- One of a pair that centres the foot of a tilt actuator between two side plates and backs up its pin.
- The plates are 10 mm thick and 100 mm apart inside. Each boss sits against a plate's inner face and stays there for good.
- The actuator's eye is 35 mm wide, stands midway and swings a few degrees in use.
- Pin: 25 mm in diameter, through both plates and both bosses.
- Each plate has a tapped M6 hole for the pin's keeper screw, 23.5 mm from the pin's axis.
- Peak actuator force: 28 kN, so 14 kN a side, square to the pin.
- Outdoor machine, nobody greases it.
- 200 a year.

Between eye and plate there are 32.5 mm. I make the boss 32 mm long, so the eye swings with 0.5 mm of play on each side and cannot wander along the pin.

A bent pin may load the boss only at its inner end. Then 14 kN on a 32 mm arm bends it with 448 Nm at the plate. With 40 mm outside and a 25 mm bore the section modulus is 5.3 cm³, which gives 84 MPa. S355 takes that easily and welds to the plate. The plate's M6 hole begins only 0.5 mm outside the boss, where the weld runs, so it is drilled and tapped after welding.

The piece is a plain ring turned from bar, with small chamfers. The model shows the finished bore of 25 mm, which leaves nothing to ream: before the piece is made, the bore must be changed to 24.4 mm. It is then reamed to 25 mm after welding, because weld heat would otherwise pull it out of line with the plate's hole and the pin would not enter.

The model, in build123d:

```python
"""Tilt foot boss."""

from collections import namedtuple
from build123d import *

Actuator = namedtuple("Actuator", "closed stroke tube rod motor can offset cable bare foot", defaults=[20])
TILT_ACT = Actuator(600, 435, 64, 40, 70, 150, 73, -1, 35, 25)  # the last figure is its foot pin, thicker than the usual 20, as it spans the two side plates
EYE_W = 35
LUG_X = EYE_W / 2 + 0.5
INNER = 100


def outline(corners):
    """A polygon; a third number rounds that corner."""
    with BuildSketch(mode=Mode.PRIVATE) as sketch:
        with BuildLine():
            Polyline(*[c[:2] for c in corners], close=True)
        make_face()
        for x, y, radius in (c for c in corners if len(c) == 3):
            fillet(sketch.vertices().sort_by_distance((x, y, 0))[0], radius)
    return sketch.sketch


def revolved(corners):
    """A section (r, z) turned about z."""
    section = outline(corners)
    with BuildPart() as part:
        with BuildSketch(Plane.XZ):
            add(section)
        revolve(axis=Axis.Z)
    return part.part


def turned(start, steps, bore=(), edge=0.5):
    """A round piece along z from start: outside and bore as steps (diameter, up to z), chamfered at both ends."""
    def run(steps, inward):
        ends = [start] + [z for _, z in steps]
        line = [(d / 2, z) for (d, _), z0, z1 in zip(steps, ends, ends[1:]) for z in (z0, z1)]
        (r0, z0), (r1, z1) = line[0], line[-1]
        return [(r0 + inward, z0), (r0, z0 + edge), *line[1:-1], (r1, z1 - edge), (r1 + inward, z1)] if edge else line
    return revolved(run(steps, -edge) + (run(bore, edge) if bore else [(0, start), (0, steps[-1][1])])[::-1])


od = 40
bore = TILT_ACT.foot
length = INNER / 2 - LUG_X
start = 0
edge = 0.5

result = turned(start, [(od, start + length)], [(bore, start + length)], edge)
```
